Design the end fitting that joins a robot's forearm tube to the port of its first wrist joint. The port's lip is the datum, and angles count from the tube's dowel hole.

- Port: recess Ø86 × 5 mm deep inside a lip of Ø91. Eight M4 threads on Ø76, at 22.5° and every 45°, take 6 mm of screw.
- A slot in the lip admits one radial M2.5 locating screw, 2.5 mm below the lip.
- The wrist must fit in two positions 45° apart, with that slot at 45° or at 0°.
- Tube: Ø64 outside, end face 7.5 mm above the lip, bored Ø55 for 36 mm. Its Ø5 dowel hole is 20 mm from the end.
- A cable bundle of Ø4 mm passes through.
- At the elbow's peak torque, bending and twist each reach about 70 N m.
- 1,000 needed each year.

The part has to centre in two neighbours and still leave its screws in reach, so it is a stepped ring turned from thick 6061-T6 tube. A Ø85.9 pilot enters the port with 0.05 mm of radial play and seats on the recess floor. The Ø91 rim stays 0.2 mm off the lip, so only one face bears.

A 35 mm spigot of Ø54.84 leaves 0.08 mm for epoxy in the tube. Its bore is Ø46; at 70 N m of bending the spigot sees about 9 MPa. A 2 mm fillet runs from the rim into the neck and ends at Ø68, just inside the M4 heads.

The plate is 10 mm thick under the screws, so M4 × 16 screws enter the port by 6 mm. Eight equal holes repeat every 45°. With two radial M2.5 threads, at 0° and 45°, the same piece serves both wrist positions. The dowel hole is reamed to Ø4.97 for a press fit. The flange is painted black.

The part in CadQuery (millimetres):

```python
"""Forearm flange."""

from math import radians, tan
import cadquery as cq

WRIST_SETTINGS = (0, 45)  # the forearm is built square; its flange takes the wrist with J4 parallel to J3, or one screw further round
port_r = 45.5
bolt_r = 38
RECESS = 5  # of a port, which centres the flange
PORT_SLIP = 0.05  # off the radius of a flange in its port, and of the coupling ring in the tool body
PIN_FIT = 0.03  # by which the reamer for a pressed dowel is under size
BOND = 0.04  # glue line
flange_r = port_r - 2.5
FOREARM_R = 32
LINK_WALL = 5
SPIGOT = 35
LINK_CUT, LINK_PIN_D, LINK_PIN_LEN, LINK_PIN_Z = 0.5, 5, 10, 20  # the tubes' seats are turned true, bonded and pinned
LINK_BLEND, LINK_NECK = 2, 2.5  # from a flange into its tube
FOREARM_FLANGE_T = 5
PITCH = {2.5: 0.45, 3: 0.5, 4: 0.7, 5: 0.8, 6: 1, 8: 1.25}
CLEAR = {3: 3.4, 4: 4.5, 5: 5.5, 6: 6.6}


def drill_depth(d, screwed):
    """Full-diameter depth of a tapped hole whose screw goes in so far."""
    return screwed + 3.2 * PITCH[d]


def tapped(d, screwed):
    """A blind tapped hole, from z = 0 downward."""
    core, thread, deep = (d - PITCH[d]) / 2, screwed + 1.6 * PITCH[d], drill_depth(d, screwed)
    return (
        cq.Workplane("XZ")
        .polyline([(0, 0), (d / 2, 0), (d / 2, -thread), (core, -thread), (core, -deep), (0, -deep - core * tan(radians(20)))])
        .close()
        .revolve(360, (0, 0, 0), (0, 1, 0))
    )


tube_r = FOREARM_R
thick = FOREARM_FLANGE_T
count = 8
settings = WRIST_SETTINGS
key_angle = 360 / count  # the locating screw lies between two screws of the port

# The port's lip lies at z = 0; the spigot is bonded into the tube.
spigot, bore, neck = tube_r - LINK_WALL + LINK_CUT - 2 * BOND, tube_r - LINK_WALL - 4, thick + LINK_NECK
seat_r = flange_r - PORT_SLIP
end = neck + SPIGOT

flange = (
    cq.Workplane("XZ")
    .moveTo(bore + 1, -RECESS)
    .lineTo(seat_r - 0.5, -RECESS)
    .lineTo(seat_r, -RECESS + 0.5)
    .lineTo(seat_r, 0.2)
    .lineTo(port_r, 0.2)
    .lineTo(port_r, thick - 0.8)
    .lineTo(port_r - 0.8, thick)
    .lineTo(tube_r + LINK_BLEND, thick)
    .tangentArcPoint((-LINK_BLEND, LINK_BLEND))
    .lineTo(tube_r, neck)
    .lineTo(spigot, neck)
    .lineTo(spigot, end - 0.8)
    .lineTo(spigot - 0.8, end)
    .lineTo(bore + 1, end)
    .lineTo(bore, end - 1)
    .lineTo(bore, -RECESS + 1)
    .close()
    .revolve(360, (0, 0, 0), (0, 1, 0))
)

screw_holes = (
    cq.Workplane("XY", origin=(0, 0, -RECESS))
    .polarArray(bolt_r, 180 / count, 360, count)
    .circle(CLEAR[4] / 2)
    .extrude(RECESS + thick)
)
flange = flange.cut(screw_holes)

# Under the head of the radial locating screw
key_hole = tapped(2.5, 5).rotate((0, 0, 0), (0, 1, 0), 90).translate((seat_r, 0, -RECESS / 2))
for setting in settings:
    flange = flange.cut(key_hole.rotate((0, 0, 0), (0, 0, 1), key_angle - setting))

# On the outside of a tube, where a dowel goes in
link_pin = (
    cq.Workplane("YZ", origin=(tube_r, 0, neck + LINK_PIN_Z))
    .circle((LINK_PIN_D - PIN_FIT) / 2)
    .extrude(-LINK_PIN_LEN)
)
flange = flange.cut(link_pin)

result = flange
```
